A small tilting holder for the camera sensor of a flying toy, set by fingertip anywhere from 5° up to 45° down.

Everything is measured from the tilt axis, lens forward. The sensor is a block 6 wide, 4.4 high and 3 deep, with a 2 mm lens barrel 3.8 mm long on its front and a ribbon behind; it is glued in from the rear. The housing's two cheeks have inner faces at ±5.3 mm, outer faces at ±6.5, and 2.6 mm eyes on the axis. An O-ring, 2.4 mm inside with 0.8 mm cord, goes on each side and wants a squeeze of about a fifth.

Behind the axis the housing's floor is 2.8 mm below it and its roof 4.0 mm above. These should end the travel. The floor begins only 3 mm behind the axis; ahead of that the housing is open below between its cheeks, and it is open in front. A circuit board begins 9.6 mm behind the axis.

Expect crashes, lens first. 100,000 a year.

The rings' squeeze sets the width: 5.3 less 0.65 mm a side makes a body 9.3 mm wide. Its front is round about the axis, 3.8 mm in radius, so it turns without opening a gap. Trunnions of 2.4 mm reach to the cheeks' outer faces.

The sensor slides into a pocket 6.25 × 4.6 mm from behind, up to a seat 1.8 mm ahead of the axis. Its barrel then ends at 5.6 mm. I carry the ring round it on to 6.0, so that in a crash the ring hits first and not the lens.

Two tails beside the sensor end the travel. They reach 6.6 mm back, clear of the board, and their tips sit low, from 1.0 to 2.2 mm under the axis. So they meet the floor at 5° up but the roof only at 45° down. The ribbon leaves between them.

I mould it in ABS, pulled along the lens, which forms pocket, barrel hole and tails without a slide.

The model, in FreeCAD:

```python
"""Camera head."""

import math
import FreeCAD as App
import Part
from FreeCAD import Vector

DRAFT = 0.75
HEAD_R = 3.8
HEAD_W = 9.3
LENS_D = 4.2
LENS_L = 6
TRUNNION = 2.4
CAMERA_PLAN = [(6.5, -18), (6.5, -12), (11, -7), (11, 17)]
TAIL_L, TAIL_Z, TAIL_ROOT = 6.6, (-2.2, -1), 1.5
SENSOR, SENSOR_SEAT, BARREL = (6, 3, 4.4), 1.8, 2


def boss(d, root, tip, draft=DRAFT):
    """A drafted boss, pin or hole along the lens (-y), d across at its tip."""
    length = tip - root
    root_r = d / 2 + length * math.tan(math.radians(draft))
    return Part.makeCone(root_r, d / 2, length, Vector(0, -root, 0), Vector(0, -1, 0))


def pad(length, width, root, tip, draft=DRAFT):
    """A drafted pad or pocket along the lens (-y), length by width at its root."""
    inset = 2 * abs(tip - root) * math.tan(math.radians(draft))
    return loft(about(length, width), root, about(length - inset, width - inset), tip)


def loft(root_corners, root, tip_corners, tip):
    """A straight-sided solid between two xz outlines, root and tip forward of the axis."""
    wires = []
    for corners, forward in ((root_corners, root), (tip_corners, tip)):
        points = [Vector(x, -forward, z) for x, z in corners]
        wires.append(Part.makePolygon(points + points[:1]))
    return Part.makeLoft(wires, True, True)


def span(x0, x1, z0, z1):
    return [(x0, z0), (x1, z0), (x1, z1), (x0, z1)]


def about(length, width):
    return span(-length / 2, length / 2, -width / 2, width / 2)


def axle(radius, length):
    """A cylinder along x, centred on the tilt axis."""
    return Part.makeCylinder(radius, length, Vector(-length / 2, 0, 0), Vector(1, 0, 0))


back = 2.2
grow = (TAIL_L - 1) * math.tan(math.radians(DRAFT))

front_pad, back_pad = [pad(HEAD_W, 3 * HEAD_R, 0, end) for end in (LENS_L, -back)]
head = front_pad.fuse(back_pad).common(axle(HEAD_R, 2 * HEAD_W)).removeSplitter()
head = head.fuse(axle(TRUNNION / 2, 2 * CAMERA_PLAN[0][0])).removeSplitter()

# Two tails end the tilt on the case's floor and lid
for s in (1, -1):
    inner, outer = s * (SENSOR[0] / 2 + 0.15), s * (HEAD_W / 2 - 0.05)
    root, tip = span(inner, outer, TAIL_Z[0] - grow, TAIL_ROOT), span(inner + s * grow, outer - s * grow, *TAIL_Z)
    head = head.fuse(loft(root, -1, tip, -TAIL_L))

head = head.fuse(boss(LENS_D, 2, LENS_L, draft=2)).removeSplitter()
head = head.cut(pad(SENSOR[0] + 0.25, SENSOR[2] + 0.2, -back, SENSOR_SEAT))
head = head.cut(boss(BARREL + 0.1, 0, LENS_L, draft=0.5))

result = head.removeSplitter()
Part.show(result)
```
